This adaptor joins a standard 200 µL pipette tip to a suction handpiece, and should hold the tip at least 35 mm ahead of the handpiece so that the hand stays clear of the dish. The handpiece has a socket 9 mm wide at its mouth, narrowing by 1:40 over 31 mm, with a sealing ring 1.2 mm in front of the mouth that needs a round shank of about 9 mm; a nut with a 9.5 mm bore covers the first 8.8 mm. The tip's bore is 5.2 mm at its mouth and narrows by 0.07 mm per mm, and it is pushed on with about 15 N. Waste flows through under vacuum, steam cleaning is at 121 °C, and 1,500 are made a year.

Two tapers do all the holding, so there is nothing to lock or lose. I mould the piece in acetal and draw it along its axis, so no parting line crosses either sealing taper.

- **Shank:** it has the socket's 1:40 taper and reaches 9.0 mm at 15 mm from its end, so it wedges 15 mm deep. The taper goes on for 12 mm outside the mouth. It passes the sealing ring at 9.03 mm and the nut with play, and 3 mm stays visible ahead of the nut.
- **Tip cone:** 4.75 mm at the end, widening by 0.07 mm per mm over 10 mm. A tip stops after (5.2 - 4.75) / 0.07 = 6.4 mm.
- **Reach:** the piece is 69 mm long, so the tip's mouth sits about 48 mm ahead of the socket and 39 mm ahead of the nut.
- **Bore:** it narrows from 6 to 2.4 mm with the outside, which keeps the walls between about 1.2 and 2.5 mm, apart from the chamfered end.

The part in build123d (millimetres):

```python
"""Tip adaptor. z runs from the shank's end, 15 mm inside the socket's mouth, toward the tip."""

from build123d import *

SHANK_D = 9
SHANK_TAPER = 1 / 40
ADAPTOR_IN = 15
CONE_D = 4.75
CONE_TAPER = 0.07
CONE_L = 10
ADAPTOR_L = 69
ADAPTOR_SHANK = 27


def shank(deep):
    """Diameter of the socket's taper at that depth from its mouth; negative is outside."""
    return SHANK_D - SHANK_TAPER * deep


ADAPTOR = [(SHANK_D - 1.2, 0), (shank(ADAPTOR_IN - 0.5), 0.5), (shank(ADAPTOR_IN - ADAPTOR_SHANK), ADAPTOR_SHANK), (7.5, ADAPTOR_SHANK + 1),
           (CONE_D + CONE_TAPER * CONE_L, ADAPTOR_L - CONE_L), (CONE_D, ADAPTOR_L)]


def cut(shape):
    add(shape, mode=Mode.SUBTRACT)


def outline(points):
    """A polygon; a third number rounds that corner."""
    turn = 1 if sum(a[0] * b[1] - a[1] * b[0] for a, b in zip(points, [*points[1:], points[0]])) > 0 else -1
    with BuildSketch() as sketch:
        Polygon(*[p[:2] for p in points[::turn]], align=None)
        for x, y, r in (p for p in points if len(p) == 3):
            fillet(sketch.vertices().sort_by_distance((x, y, 0))[0], r)
    return sketch.face()


def turned(points):
    """A closed outline of (diameter, z), revolved about z."""
    with BuildPart() as p:
        with BuildSketch(Plane.XZ):
            add(outline([(d / 2, *rest) for d, *rest in points]))
        revolve(axis=Axis.Z)
    return p.part


def spindle(points, bore=0, grooves=()):
    with BuildPart() as p:
        add(turned([(bore, points[0][1]), *points, (bore, points[-1][1])]))
        for d, z0, z1 in grooves:
            cut(rod(4 * d, z0, z1, bore=d))
    return p.part


def rod(d, z0, z1, end=None, bore=0):
    return turned([(bore, z0), (d, z0), (end or d, z1), (bore, z1)])


with BuildPart() as p:
    add(spindle(ADAPTOR))
    cut(spindle([(6, 0), (5.4, ADAPTOR_SHANK - 2), (4.4, ADAPTOR_SHANK), (2.4, ADAPTOR_L)]))

result = p.part
```
